This casing fixes a small servo actuator in a machine's 37 mm bore and carries its shaft and gear; 2,000 a year, for dry rooms, as light as practical. Behind the mounting face (mm) come two 19 x 6 ball bearings, from -0.35 and 13.35, with a 1.4 thick seal ahead; a flexing gear cup up to 20.8 across; a ring gear, 29.98 across, from 29.2, with a 2 mm dowel at the top and four M2 screws at 45 degrees from it, on a 25.6 circle, entering 4; and a motor spigot, 29.98 across, from 35.5 to its flange at 41, held by three radial countersunk M2 screws at 38.7, the first at 45 degrees. The machine has a 21 H7 recess, 2.5 deep, and three M3 screws on a 26 circle, entering 5; the shaft brings 196 N across, 11.8 ahead, 98 N along it and 3.5 N m.

Everything here is round and on one axis, and the seats need turning accuracy, so I turn it from 6061-T6, which is light. The outside is 33 mm. That leaves 2 mm of metal on either side of each M3 thread, and 1.5 round the 30 mm bore that centres both ring gear and motor.

Each bearing goes in from its own end against a land of 16.6 bore, so thrust either way meets a shoulder and not just a press fit. The seats are 18.988, a light press. The front seat runs on through the 21 mm pilot, 1.8 high, and holds the seal there. It leaves a 1 mm wall, but brings the front bearing close to the load.

The cup turns in a 21.6 bore, at least 0.4 clear of it. The M3 threads are 6 deep. The radial holes are countersunk so that the screw heads lie below the skin and the casing still slides into its bore. The outside is painted; the mounting face and pilot stay bare.

CAD program (FreeCAD, mm):

```python
"""Gear housing. z = 0 is the mounting face, Z points to the rear and X to the top; angles count from the top, to the right as seen from the front."""

import math
import FreeCAD as App
import Part
from FreeCAD import Vector

BODY_D = 33
BODY_R = BODY_D / 2
HOUSING_L = 41
EDGE, LEAD_IN = 0.2, 0.3
HOUSING_GRIP = 0.012
M2, M2_5, M3 = 2, 2.5, 3
PITCH = {M2: 0.4, M2_5: 0.45, M3: 0.5}
M2_CLEAR = 2.2
POINT_ANGLE = 140
BOSS_D, BOSS_H = 21, 1.8
MOUNT_R, MOUNT_HOLES, MOUNT_DEPTH = 13, 3, 6
SHAFT_COLLAR_L = 1.5
BEARING_D, BEARING_W = 19, 6
BEARING_SEAT_D = BEARING_D - HOUSING_GRIP
SHIM_T = 0.2
SPACER_L = 7.4
LAND_BORE = 16.6
PRELOAD_SET = 0.05  # how far each inner ring is drawn in past its outer ring; the shim is picked so that this gives 40 to 80 N
FRONT_RING_AT = SHAFT_COLLAR_L - BOSS_H
SPACER_AT = FRONT_RING_AT + BEARING_W + SHIM_T
REAR_RING_AT = SPACER_AT + SPACER_L
LAND_AT, LAND_END = FRONT_RING_AT + BEARING_W - PRELOAD_SET, REAR_RING_AT + PRELOAD_SET
SPLINE_AT = 29.2
SPLINE_D = 30
SPLINE_SCREW_R, SPLINE_SCREWS, SPLINE_SCREW_ANGLE, SPLINE_DEPTH = 12.8, 4, 45, 4.8
DOWEL_D = 2
DOWEL_DEPTH = 5
CUP_ROOM_D = 21.6
RADIAL_AT, RADIAL_ANGLE, RADIAL_HEAD, RADIAL_SUNK = 38.7, 45, 3, 0.15
RADIAL_SCREWS = 3

ORIGIN, X, Z = Vector(0, 0, 0), Vector(1, 0, 0), Vector(0, 0, 1)


def chamfered(corners):
    """The points (diameter, z) of a turned outline; a third number breaks that corner by so much."""
    points = []
    for before, here, after in zip([corners[-1], *corners], corners, [*corners[1:], corners[0]]):
        if len(here) == 2:
            points.append(here)
            continue
        for other in (before, after):
            dr, dz = (other[0] - here[0]) / 2, other[1] - here[1]
            share = here[2] / math.hypot(dr, dz)
            points.append((here[0] + 2 * dr * share, here[1] + dz * share))
    return points


def half_section(corners):
    """The face that is revolved about Z."""
    points = [Vector(d / 2, 0, z) for d, z in chamfered(corners)]
    return Part.Face(Part.makePolygon(points + points[:1]))


def point_length(d):
    return d / 2 / math.tan(math.radians(POINT_ANGLE / 2))


def drilled_depth(size, depth):
    """A blind thread is drilled two pitches deeper than it is tapped."""
    return depth + 2 * PITCH[size]


def blind_hole(d, depth):
    """What a drill takes away, from z = 0 down."""
    return half_section([(0, 0), (d, 0), (d, -depth), (0, -depth - point_length(d))]).revolve(ORIGIN, Z, 360)


def tapped_hole(size, depth):
    """What drill and tap take away, from z = 0 down."""
    core, drilled = size - PITCH[size], drilled_depth(size, depth)
    return half_section([
        (0, 0), (size, 0), (size, -depth), (core, -depth), (core, -drilled),
        (0, -drilled - point_length(core))]).revolve(ORIGIN, Z, 360)


def countersunk_hole(d, mouth, depth):
    """A hole with a 90 degree countersink, from z = 0 down; the cone runs on 1 mm above."""
    return half_section([
        (0, 1), (mouth + 2, 1), (d, -(mouth - d) / 2), (d, -depth), (0, -depth)]).revolve(ORIGIN, Z, 360)


def radial(z, angle, r):
    """A placement whose Z points away from the axis."""
    way = Vector(math.cos(math.radians(angle)), math.sin(math.radians(angle)), 0)
    return App.Placement(way * r + Vector(0, 0, z), App.Rotation(Z, way))


def spaced(count, first=0):
    return [first + 360 * k / count for k in range(count)]


def on_circle(shape, r, z, angles):
    """Copies of a shape on a circle about Z."""
    return [shape.translated(Vector(r * math.cos(math.radians(a)), r * math.sin(math.radians(a)), z)) for a in angles]


CUP_ROOM_AT = LAND_END + BEARING_W
HOUSING_CORNERS = [
    (BEARING_SEAT_D, -BOSS_H, LEAD_IN), (BOSS_D, -BOSS_H, EDGE), (BOSS_D, 0), (BODY_D, 0, LEAD_IN), (BODY_D, HOUSING_L, EDGE),
    (SPLINE_D, HOUSING_L, LEAD_IN), (SPLINE_D, SPLINE_AT), (CUP_ROOM_D, SPLINE_AT, EDGE), (CUP_ROOM_D, CUP_ROOM_AT),
    (BEARING_SEAT_D, CUP_ROOM_AT, LEAD_IN), (BEARING_SEAT_D, LAND_END), (LAND_BORE, LAND_END), (LAND_BORE, LAND_AT), (BEARING_SEAT_D, LAND_AT)]
RADIAL_MOUTH = RADIAL_HEAD + 2 * RADIAL_SUNK
DOWEL_HOLE_DEPTH = DOWEL_DEPTH + 1

mount, screw, dowel = tapped_hole(M3, MOUNT_DEPTH), tapped_hole(M2, SPLINE_DEPTH), blind_hole(DOWEL_D - 0.2, DOWEL_HOLE_DEPTH)
mount = mount.fuse(Part.makeCone(M3 / 2 + EDGE / 2, M3 / 2, EDGE / 2, ORIGIN, -Z))
mount = mount.rotated(ORIGIN, X, 180)
dowel = dowel.fuse(Part.makeCylinder(DOWEL_D / 2, DOWEL_DEPTH, ORIGIN, -Z))
radial_hole = countersunk_hole(M2_CLEAR, RADIAL_MOUTH, 3)

housing = half_section(HOUSING_CORNERS).revolve(ORIGIN, Z, 360)
holes = on_circle(mount, MOUNT_R, 0, spaced(MOUNT_HOLES))
holes += on_circle(screw, SPLINE_SCREW_R, SPLINE_AT, spaced(SPLINE_SCREWS, SPLINE_SCREW_ANGLE))
holes.append(dowel.translated(Vector(SPLINE_SCREW_R, 0, SPLINE_AT)))
for angle in spaced(RADIAL_SCREWS, RADIAL_ANGLE):
    holes.append(radial_hole.transformed(radial(RADIAL_AT, angle, BODY_R).toMatrix()))
housing = housing.cut(holes).removeSplitter()

result = housing
Part.show(result)
```
